- A threaded terminal, cast into the resin of a high-voltage coil.
- Datum: its contact face, which stands 1 mm above a resin boss 27 mm across at the top.
- An M10 bolt clamps flat copper conductors on the face. It enters 13.5 or 15.5 mm, depending on their number, and is tightened to 25 N m.
- The winding's copper strip, 5 x 2.24 mm, is brazed flat across the back. The winding's glass covering lies 54 mm behind the contact face, and the brazed joint must keep 20 mm from it.
- 29 A continuous.
- No resin may get into the thread from behind during vacuum casting.
- 900 a year.

Brass conducts, brazes and cuts freely, so the insert is turned, tapped and knurled from C360 bar in one chucking.

The thread is blind, which keeps the resin out. It is tapped 18 mm deep for a bolt that enters 15.5 at most, and drilled to 23. A length of 28 mm leaves 2.4 behind the drill point and a whole back face for the strip. The joint then lies about 24 mm from the winding's covering.

The body is 18 mm across, 4 mm of wall round the thread. Because the face stands proud of the resin, the bolt's clamping force closes within the brass. The resin feels only the torque, about 2 MPa on the knurled surface, and pulls from the conductors. Against those a groove 4 wide and 1.5 deep, 4 mm from the back, keys the insert in. The outer edges have 0.5 mm chamfers.

CAD program (build123d, mm):

```python
"""Terminal insert."""

import math
from build123d import *

TERMINAL_INSERT = (10, 18, 28, 18, 23)
INSERT_EDGE, INSERT_GROOVE = 0.5, (4, 1.5, 4)  # groove: wide, deep, from the back
TAP_DRILL = {6: 5, 8: 6.8, 10: 8.5, 12: 10.2, 16: 14}
DRILL_POINT, MOUTH = 118, 0.3  # a blind hole's end; the chamfer past a thread's root


def tapped_hole(size, tapped, drilled):
    """The room of a blind tapped hole, down from z = 0."""
    root, core = size / 2, TAP_DRILL[size] / 2
    point = drilled + core / math.tan(math.radians(DRILL_POINT / 2))
    with BuildPart() as room:
        with BuildSketch(Plane.XZ):
            Polygon((0, -point), (core, -drilled), (core, -tapped), (root, -tapped), (root, -MOUTH), (root + MOUTH, 0), (0, 0), align=None)
        revolve(axis=Axis.Z)
    return room.part


def insert_blank(sizes):
    """An insert's outside: face on z = 0, knurled body below, with a groove that keys it in the resin."""
    across, long = sizes[1:3]
    wide, deep, land = INSERT_GROOVE
    with BuildPart() as piece:
        with BuildSketch(Plane.XZ) as section:
            Rectangle(across / 2, long, align=(Align.MIN, Align.MAX))
            chamfer(section.vertices().group_by(Axis.X)[-1].sort_by(Axis.Y)[0], INSERT_EDGE)
            with Locations((across / 2, land - long)):
                Rectangle(2 * deep, wide, align=(Align.CENTER, Align.MIN), mode=Mode.SUBTRACT)
        revolve(axis=Axis.Z)
    return piece.part


sizes = TERMINAL_INSERT

size, _, _, tapped, drilled = sizes
blank, hole = insert_blank(sizes), tapped_hole(size, tapped, drilled)
with BuildPart() as piece:
    add(blank)
    chamfer(piece.edges().filter_by(GeomType.CIRCLE).sort_by(Axis.Z)[-1], INSERT_EDGE)
    add(hole, mode=Mode.SUBTRACT)

result = piece.part
```
